Design the leg that carries the tilt drive on a gantry robot's fork. Datum: the tilt axis, heights upward.

The leg is welded to the end of a crosspiece 330 mm wide, whose upper face is at 665.5. Two ribs stiffen the inner face from there down to about 345.

The reducer bolts to the outer face. Its spigot is 160 mm and passes through the leg. Its flange has eight holes for M8 on a 175 mm circle, starting at 22.5°, and two 6 mm dowel holes on that circle on the horizontal. A round cover, 290 mm across, goes over it with six M8 on 258 mm, starting on the horizontal.

A cable crosses the leg at height 570, through a grommet for a 32 mm hole.

The drive peaks at 900 N m. Gripping the work pushes the leg outward with 2.7 kN at the axis, and a stop adds 0.6 kN. We want to avoid precision boring on this large weldment. 20 a year.

Avoiding a precision bore shapes this part. The reducer's opening is simply laser-cut at 161 mm, 1 mm larger than the spigot, and two 6 mm dowels locate the drive. Their holes are drilled and reamed through the reducer's own flange after it has been lined up, so leg and reducer stay together as a pair.

Screw friction carries the torque: 8 x 25 kN x 0.12 x 0.0875 m = 2.1 kN m against 900 N m. The M8 threads go through the full 20 mm of plate.

The leg is S235, 330 mm wide like the crosspiece, with a round lower end of the same width about the axis. That leaves 20 mm round the cover. The outward load gives 3,300 x 570 = 1.9 kN m at the cable hole, or 95 MPa without counting the ribs.

The threaded holes are drilled in a jig after welding, when the plate no longer moves.

CAD program (build123d, mm):

```python
"""Drive leg, drawn lying flat: the origin is on the tilt axis at the inner face, and heights run along +Y. SLEW_Z, FORK_TOP and TILT_Z are heights above the floor."""

import math
from build123d import *

GRINDING_STOCK = 0.5
SLEW_Z = 1985
SWIVEL_RING_T = 25 - GRINDING_STOCK  # the slewing ring's seat is welded to the fork and then ground flat
FORK_TOP = SLEW_Z - SWIVEL_RING_T
FORK_T = 20
FORK_W = 330
TILT_Z = 1295
LEG_PORT = 32
LEG_PORT_Z = 570
REDUCER_SPIGOT = (160, 45)
REDUCER_CIRCLE = 175
DOWEL = (6, 24)  # their holes in the leg are drilled and reamed through the reducer's flange
TILT_HOUSING_CIRCLE = 258


def ring(circle, count, start=0, x=0, y=0):
    turns = [math.radians(start + 360 * k / count) for k in range(count)]
    return [(x + circle / 2 * math.cos(t), y + circle / 2 * math.sin(t)) for t in turns]


def holes(d, points):
    """Round holes in the open sketch."""
    with Locations(*points):
        Circle(d / 2, mode=Mode.SUBTRACT)


high = FORK_TOP - TILT_Z
with BuildPart() as plate:
    with BuildSketch():
        with Locations((0, high / 2)):
            Rectangle(FORK_W, high)
        Circle(FORK_W / 2)
        Circle((REDUCER_SPIGOT[0] + 1) / 2, mode=Mode.SUBTRACT)
        holes(DOWEL[0], ring(REDUCER_CIRCLE, 2))
        holes(8, ring(REDUCER_CIRCLE, 8, 22.5) + ring(TILT_HOUSING_CIRCLE, 6))
        holes(LEG_PORT, [(0, LEG_PORT_Z)])
    extrude(amount=FORK_T)

result = plate.part
```
